Four short supports hold a thin plastic cover above the steel deck of a mower, at 800 supports a year. The underside of each of the cover's screw seats lies 21 mm above the deck plate; an M6 by 16 screw with a 1.6 mm washer comes down through the 2.8 mm plastic, and the flat under the seat is about 21 mm across. Someone may step on the cover and put 800 N on one support, and grass, water and vibration are constant.

Round S235 bar, 16 mm in diameter and sawn to 21 mm, is all this needs. It is drilled 5 mm right through, welded to the deck and tapped M6 afterwards, so weld heat and spatter can't spoil the thread. The deck plate then closes the foot of the bore, so the tap can't run out below: 15 mm of full thread is enough for the screw, and leaves 6 mm for the tap's lead and the chips.

Sixteen millimetres leaves a ring 5 mm wide round the thread to carry the plastic, wider than the 12 mm washer on top, so the seat is squeezed between two flat faces. It also leaves about 2.5 mm all round beneath the 21 mm seat for the cover to shift before fixing.

The screw enters 16 − 1.6 − 2.8 = 11.6 mm, nearly two diameters. A boot's 800 N on 173 mm² is under 5 MPa, so the diameter is set by the seat and not by strength.

The model, in build123d:

```python
"""Dome pillar."""

from math import radians, sin, tan
from build123d import *

PILLAR_D = 16
PILLAR_H = 21


def rounded_edges(points, radii, closed=False):
    """Lines through the points, with an arc of the given radius at each corner."""
    points, stops = [Vector(p) for p in points], []
    for k, (p, r) in enumerate(zip(points, radii)):
        if not r or not closed and k in (0, len(points) - 1):
            stops.append((p, None, p))
            continue
        back, on = (points[k - 1] - p).normalized(), (points[(k + 1) % len(points)] - p).normalized()
        half = radians(back.get_angle(on)) / 2
        stops.append((p + back * (r / tan(half)), p + (back + on).normalized() * (r / sin(half) - r), p + on * (r / tan(half))))
    edges = []
    for k, (start, middle, end) in enumerate(stops):
        if middle is not None:
            edges.append(Edge.make_three_point_arc(start, middle, end))
        following = stops[(k + 1) % len(stops)][0]
        if (closed or k < len(stops) - 1) and (following - end).length > 1e-6:
            edges.append(Edge.make_line(end, following))
    return edges


def outline(points, radius=0):
    """A face through (x, y) or (x, y, corner radius) points."""
    if sum(a[0] * b[1] - b[0] * a[1] for a, b in zip(points, points[1:] + points[:1])) < 0:
        points = points[::-1]
    return Face(Wire(rounded_edges([p[:2] for p in points], [p[2] if len(p) > 2 else radius for p in points], True)))


def turned(profile, mode=Mode.ADD):
    """Revolves (radius, z) points about z."""
    revolve(Plane.XZ * outline(profile), Axis.Z, mode=mode)


# Carries a screw of the dome
with BuildPart() as pillar:
    turned([(3, 0), (PILLAR_D / 2, 0), (PILLAR_D / 2, PILLAR_H), (3, PILLAR_H)])

result = pillar.part
```
